This part is the foot of a robot's pedestal and joins an upright aluminium tube to a flat plate on the table. With the plate's face as zero, the tube's shoulder (Ø70 outside, Ø54 bore) sits at 29 mm, and a Ø63.9 spigot reaches 10 mm down from it. The plate offers four M6 studs on a 120 mm circle, at 0, 90, 180 and 270°, with nuts on top. The foot takes a tilting moment of up to 56 Nm and must hold the tube square, since the arm above reaches 500 mm; tube and foot never need to part. It stands indoors, and 3,000 are needed a year.

Squareness matters most here. The flange is turned from 6061-T6 and welded to the tube. Only then is its underside faced and drilled, so the weld's distortion is cut away.

A Ø64 socket, 10.5 mm deep, centres the spigot. The weld lies on a neck 4 mm above the plate body, where a 3 mm ring meets the tube's 3 mm shoulder. In the corner of the thick plate, one side would draw off the heat. A 3.5 mm radius blends neck and plate.

The Ø140 rim lies 10 mm outside the studs. Tipping about it, the far stud bears 56,000 × 130 / (130² + 2 × 70² + 10²) = 272 N, which is little for M6. The plate is 25 mm thick and keeps 18.5 mm under the socket. The Ø54 bore continues the tube's.

The model, in build123d:

```python
"""Foot flange."""

import math
from build123d import *

LEAD = 0.5  # lead-in chamfer
CLEAR = {2: 2.4, 2.5: 2.9, 3: 3.4, 4: 4.5, 6: 6.6}
FLANGE_T, FOOT_R, FOOT_PCD = 25, 70, 120
COLUMN_R = 35
COLUMN_NECK = 4
COLUMN_BORE_R, COLUMN_SPIGOT = 27, (32, 10)
DOWN = (Align.CENTER, Align.CENTER, Align.MAX)


def contour(profile):
    """The closed path (point, centre of the arc that leads to it or None) through corners (r, z), (r, z, chamfer) or (r, z, -radius)."""
    path = []
    for before, corner, after in zip(profile[-1:] + profile[:-1], profile, profile[1:] + profile[:1]):
        p = Vector(*corner[:2])
        if len(corner) == 2:
            path.append((p, None))
            continue
        a, b, size = (Vector(*before[:2]) - p).normalized(), (Vector(*after[:2]) - p).normalized(), corner[2]
        half = math.radians(a.get_angle(b)) / 2
        reach = size if size > 0 else -size / math.tan(half)
        path += [(p + a * reach, None), (p + b * reach, None if size > 0 else p - (a + b).normalized() * size / math.sin(half))]
    return path


def section(profile, plane=Plane.XZ):
    """The sketch inside such corners."""
    path = contour(profile)
    with BuildSketch(plane) as sketch:
        with BuildLine():
            for (a, _), (b, centre) in zip(path[-1:] + path[:-1], path):
                if centre is None:
                    Line(a, b)
                else:
                    ThreePointArc(a, centre + (a + b - centre * 2).normalized() * (a - centre).length, b)
        make_face()
    return sketch.sketch


def polar(radius, angle, z=0):
    return (radius * math.cos(math.radians(angle)), radius * math.sin(math.radians(angle)), z)


def bolt_circle(count, radius, z, start=None):
    start = 180 / count if start is None else start
    return [Pos(*polar(radius, start + 360 * k / count, z)) for k in range(count)]


def drill(places, d, depth):
    with Locations(*places):
        Cylinder(d / 2, depth, align=DOWN, mode=Mode.SUBTRACT)


def foot_bolts(z):
    return bolt_circle(4, FOOT_PCD / 2, z, 0)


def pedestal_flange_profile(radius, neck=0, stock=0):
    """With stock on the seating face, to be milled off after welding."""
    (spigot, deep), top = COLUMN_SPIGOT, FLANGE_T + neck
    blend = [(COLUMN_R, FLANGE_T, 0.5 - neck), (COLUMN_R, top)] if neck else []
    return [(COLUMN_BORE_R, -stock, LEAD + stock), (radius, -stock, LEAD + stock), (radius, FLANGE_T, LEAD), *blend, (spigot, top, LEAD), (spigot, top - deep - 0.5), (COLUMN_BORE_R, top - deep - 0.5)]


with BuildPart() as part:
    revolve(section(pedestal_flange_profile(FOOT_R, COLUMN_NECK)), Axis.Z)
    drill(foot_bolts(FLANGE_T), CLEAR[6], FLANGE_T)

result = part.part
```
